- Joins a circuit card at right angles to a rear panel, and earths the card's 0 V through it. Two per instrument, 3,000 a year.
- Datum: the corner where the card's face meets the panel's inner face.
- Panel: 2 mm aluminium, with a 2.5 mm hole 5.5 mm from the card's face.
- Card: 1.6 mm thick, with a 3.2 mm hole 8 mm from the panel. An 8 mm toothed washer must lie flat there.
- A socket's side comes as near as 5.5 mm to the line through both holes.
- Pushing a plug into the socket drives the card away from the panel; the worse loaded bracket takes 75 N of it.
- Dry indoor air.

The push tries to peel the bracket off the panel, so bending in the short leg decides the thickness. In 1.5 mm steel I estimate 125 MPa, still to be tested and a thin margin for this plain grade. At 1 mm the same moment would give 2.25 times as much, about 280 MPa, and the leg would bend for good.

It is a laser-cut strip with one fold, 8 mm wide like the washer, which keeps it at least 1.5 mm clear of the socket. The card's leg is 13 mm long: the bend ends 3 mm from the corner, so the washer lies flat between 4 and 12 mm. The panel's leg is 10.5 mm, with a 2.5 mm hole for a blind rivet. The card's hole is 3.4 mm, for an M3 screw. Galvanised steel keeps a conducting surface for the earth path.

The part in FreeCAD (millimetres):

```python
"""Card bracket."""

import math

import FreeCAD as App
import Part
from FreeCAD import Vector

BEND_R = 1.2
M3_CLEAR = 3.4
RIVET_OFF = 5.5
RIVET_HOLE = 2.5
BRACKET_W, BRACKET_T, BRACKET_HOLE = 8, 1.5, 8
BRACKET_L, BRACKET_H = 13, 10.5

inner_r = max(BEND_R, BRACKET_T)
outer_r = inner_r + BRACKET_T  # also the x and z of the bend's axis


def point(x, z):
    """Point on the bracket's side face."""
    return Vector(x, -BRACKET_W / 2, z)


def bend_middle(radius):
    """Point halfway along a bend arc."""
    p = outer_r - radius * math.sqrt(0.5)
    return point(p, p)


profile = Part.Wire([
    Part.makeLine(point(outer_r, 0), point(BRACKET_L, 0)),
    Part.makeLine(point(BRACKET_L, 0), point(BRACKET_L, BRACKET_T)),
    Part.makeLine(point(BRACKET_L, BRACKET_T), point(outer_r, BRACKET_T)),
    Part.Arc(point(outer_r, BRACKET_T), bend_middle(inner_r), point(BRACKET_T, outer_r)).toShape(),
    Part.makeLine(point(BRACKET_T, outer_r), point(BRACKET_T, BRACKET_H)),
    Part.makeLine(point(BRACKET_T, BRACKET_H), point(0, BRACKET_H)),
    Part.makeLine(point(0, BRACKET_H), point(0, outer_r)),
    Part.Arc(point(0, outer_r), bend_middle(outer_r), point(outer_r, 0)).toShape(),
])
bracket = Part.Face(profile).extrude(Vector(0, BRACKET_W, 0))

screw_hole = Part.makeCylinder(M3_CLEAR / 2, BRACKET_T + 2, Vector(BRACKET_HOLE, 0, -1))
rivet_hole = Part.makeCylinder(RIVET_HOLE / 2, BRACKET_T + 2, Vector(-1, 0, RIVET_OFF), Vector(1, 0, 0))

result = bracket.cut(screw_hole).cut(rivet_hole)
Part.show(result)
```
